A flight-control board in a small aircraft needs a lid against fingers, grit and loose wires. Datum: the board's centre; x left, y aft, z up from the lid's seat, in mm.

- The board is 37 square. Four M3 screws on a 30.5 square come up through it, and soft grommets carry the lid 1.1 above the board.
- M3 nuts go on over the lid and need a driver 8.6 across.
- Signal sockets reach z = 1.85. They open at the front and rear edges within x = ±9.5, and at the right edge within y = ±9.5. Plugs go in with the lid on.
- A pin must reach a button at (10.5, -8).
- Another deck lies overhead at z = 16.7; leave air between.
- The board needs some air.
- 2,000 a year.

The lid needs low corners for the nuts and a raised middle for the sockets. So a 1 mm flange, 37 mm square, carries the four screw holes, and a cross-shaped top rises to 4 mm between corner pockets whose walls stand 4.5 mm from each screw's axis. The nut driver's own radius is 4.3 mm, and the lid can shift 0.1 mm on its screws, so in pockets of 4.3 mm the driver could bind; at 4.5 mm it keeps 0.1 mm. The plugs' openings are then 19.5 mm wide at the seat, 0.25 mm a side more than the sockets; draft takes 0.03 mm of that at the sockets' tops and leaves 0.22 mm. The roof's inside is at 3 mm, 1.15 mm above the sockets.

Front, rear and right walls are open over 19.5 mm for the plugs; the left wall stays. Two hollow bars across the top add 1.5 mm of height and stiffen the roof over the front and rear openings; over the right one it has no bar. The whole lid is 5.5 mm high, which leaves 11 mm of air under the deck.

At 2,000 a year a simple mould pays. ABS with 1 mm walls and 1° of draft fills easily, and every opening can be formed from below or above, so the tool needs no slides. The inner walls beside the three plug openings, 3 mm high, have the same 1°; upright, they would drag on the core. Two windows and two slots in the roof let air through. The shorter slot, 1.5 mm wide, lies over the button and passes the pin.

The lid keeps fingers off, but its windows, 10 × 8 and 9 × 3.5 mm, and its open walls let in grit and the end of a loose wire. The plugs and the air need these openings, so the board's designer is asked for an acrylic conformal coating, 0.03 to 0.13 mm thick, on both faces before the lid goes on. It covers the sockets' solder joints too; only the sockets' mouths, the button and the barometer are masked, and these stay bare. The lid stands 1.1 mm above the board, so it needs no change for the coating.

CAD program (CadQuery, mm):

```python
"""Stack cover."""

import cadquery as cq

CORNERS = [(1, -1), (-1, -1), (-1, 1), (1, 1)]  # front left, front right, rear right, rear left
M3_HOLE = 3.2
STACK_PITCH = 30.5
BOARD_R = 3
FC_W = 37
LID_H, LID_WALL, LID_DRAFT, LID_POCKET_R = 4, 1, 1, 4.5  # the pockets take a nut driver 8.6 across, with play
LID_OPENING = STACK_PITCH - 2 * (LID_POCKET_R + LID_WALL)
LID_BAR_Y, LID_BAR_W, LID_BAR_H = 13.5, 4.5, 1.5
BUTTON_AT = (10.5, -8)  # a pin reaches the boot button through the short vent
LID_VENTS = [((14, 1.5), 10), (BUTTON_AT, 3.5)]  # place, length
LID_WINDOWS = [((-9, -7.75), (9, 3.5)), ((-9.5, 0), (10, 8))]  # place, size


def square(pitch, y=0):
    return [(sx * pitch / 2, y + sy * pitch / 2) for sx, sy in CORNERS]


STACK_HOLES = square(STACK_PITCH)


def lid_plan(inset, height):
    """The stack cover's raised part: a square, notched at the corners for the nuts."""
    reach = STACK_PITCH / 2 - LID_POCKET_R - inset
    width = FC_W - 2 * inset
    notch = width - 2 * reach
    plan = (
        cq.Sketch()
        .rect(width, width)
        .push(square(width))
        .rect(notch, notch, mode="s")
        .reset()
        .vertices()
        .filter(lambda v: abs(abs(v.X) - abs(v.Y)) < 0.01)
        .fillet(LID_POCKET_R / 2 + inset)
        .reset()
    )
    return cq.Workplane("XY").placeSketch(plan).extrude(height, taper=LID_DRAFT)


def lid_bars(inset):
    """The two bars across the stack cover's top."""
    bars = (
        cq.Sketch()
        .push([(0, -LID_BAR_Y), (0, LID_BAR_Y)])
        .rect(LID_OPENING + 1.5 * LID_WALL - 2 * inset, LID_BAR_W - 2 * inset)
        .reset()
        .vertices()
        .fillet(1.5 - inset)
        .reset()
    )
    return (
        cq.Workplane("XY", origin=(0, 0, LID_H - inset))
        .placeSketch(bars)
        .extrude(LID_BAR_H, taper=LID_DRAFT)
    )


rise = LID_H - LID_WALL

# front, rear and right walls are open for the plugs, with the draft of the walls beside them
openings = (
    cq.Workplane("XY")
    .pushPoints([(0, -FC_W / 2), (0, FC_W / 2)])
    .rect(LID_OPENING, 4 * LID_WALL)
    .extrude(rise, taper=LID_DRAFT)
)
side_opening = (
    cq.Workplane("XY")
    .center(-FC_W / 2, 0)
    .rect(4 * LID_WALL, LID_OPENING)
    .extrude(rise, taper=LID_DRAFT)
)

cover = (
    cq.Workplane("XY")
    .rect(FC_W, FC_W)
    .extrude(LID_WALL)
    .edges("|Z")
    .fillet(BOARD_R)
    .union(lid_plan(0, LID_H))
    .union(lid_bars(0))
    .faces(">Z")
    .edges()
    .fillet(LID_WALL)
    .pushPoints(STACK_HOLES)
    .circle(M3_HOLE / 2)
    .cutThruAll()
    .cut(lid_plan(LID_WALL, rise))
    .cut(lid_bars(LID_WALL))
    .cut(openings)
    .cut(side_opening)
)

for at, size in LID_WINDOWS:
    window = cq.Workplane("XY", origin=(*at, rise)).rect(*size).extrude(LID_WALL).edges("|Z").fillet(0.5)
    cover = cover.cut(window)
for at, length in LID_VENTS:
    vent = cq.Workplane("XY", origin=(*at, rise)).slot2D(length, 1.5, 90).extrude(LID_WALL)
    cover = cover.cut(vent)

result = cover
```
